A lift that carries 200 mm wafers runs 350 mm up and down at 90 mm/s on a single upright guide, with two dry PTFE-lined bushes of 25 mm bore, 25 mm long and 140 mm apart. From the base plate's top, the guide stands in a 25 mm seat 3 mm deep, with a 9 mm hole below it for an M8 screw, and its upper end is held in a 25 mm bore through a head piece that lies 542.5 to 557.5 mm up; the lift, with lip wipers at both ends of its bearing, is lowered over the free upper end before the head piece goes on. A jam can tilt the lift with 40 N m; no oil is allowed near the Class 1 air, and 60 machines a year need one each.

Dry bushes need a hard, smooth and rust-free partner, so I take hard chromed shafting of 25 mm and work only its ends. Grinding and plating a shaft of my own would cost more for 60 a year.

In a jam each bush presses with 40 / 0.14 = 290 N, or 0.46 MPa over 25 × 25 mm. Even if one section took the whole 40 N m, the shaft would see 40,000 / 1,534 mm³ = 26 MPa, which is little for this steel.

The shaft is 560.5 mm long: 3 mm in the base's seat, then up to the top of the head piece, whose bore it fills. Only the lower end is screwed down. Its M8 thread is 16 mm deep and lies in the soft core, since the hardened skin can't be tapped. The upper end stays plain, so the head piece simply slips over it.

Both ends have a 0.8 mm chamfer; the upper one leads the bushes and the wipers' lips onto the shaft without cutting them.

The part in FreeCAD (millimetres):

```python
"""Guide shaft, upright along z from its lower end, which stands 3 mm below the base plate's top.

BASE_TOP, SHAFT_HEAD_Z (the middle of the head piece) and SHAFT_TOP count from the bench, 20 mm below the base plate's top."""

import FreeCAD as App
import Part
from FreeCAD import Vector

PITCH = {2: 0.4, 3: 0.5, 4: 0.7, 5: 0.8, 6: 1, 8: 1.25}
SHAFT_EDGE = 0.8
FOOT_H = 10
BASE_T = 10
BASE_TOP = FOOT_H + BASE_T
SHAFT_D = 25
SEAT = 3
SHAFT_THREAD = (8, 16)
SHAFT_HEAD = (200, 44, 15)
SHAFT_HEAD_Z = 570
SHAFT_TOP = SHAFT_HEAD_Z + SHAFT_HEAD[2] / 2


def bored(shape, point, way, d, depth):
    return shape.cut(Part.makeCylinder(d / 2, depth, point, way))


def tapped(shape, point, way, m, depth):
    """A blind thread, drilled two pitches deeper."""
    shape = bored(shape, point, way, m, depth)
    return bored(shape, point, way, m - PITCH[m], depth + 2 * PITCH[m])


d = SHAFT_D
thread = SHAFT_THREAD

shaft = Part.makeCylinder(d / 2, SHAFT_TOP - BASE_TOP + SEAT)
shaft = shaft.makeChamfer(SHAFT_EDGE, [e for e in shaft.Edges if isinstance(e.Curve, Part.Circle)])
shaft = tapped(shaft, Vector(0, 0, 0), Vector(0, 0, 1), *thread)

result = shaft.removeSplitter()
Part.show(result)
```
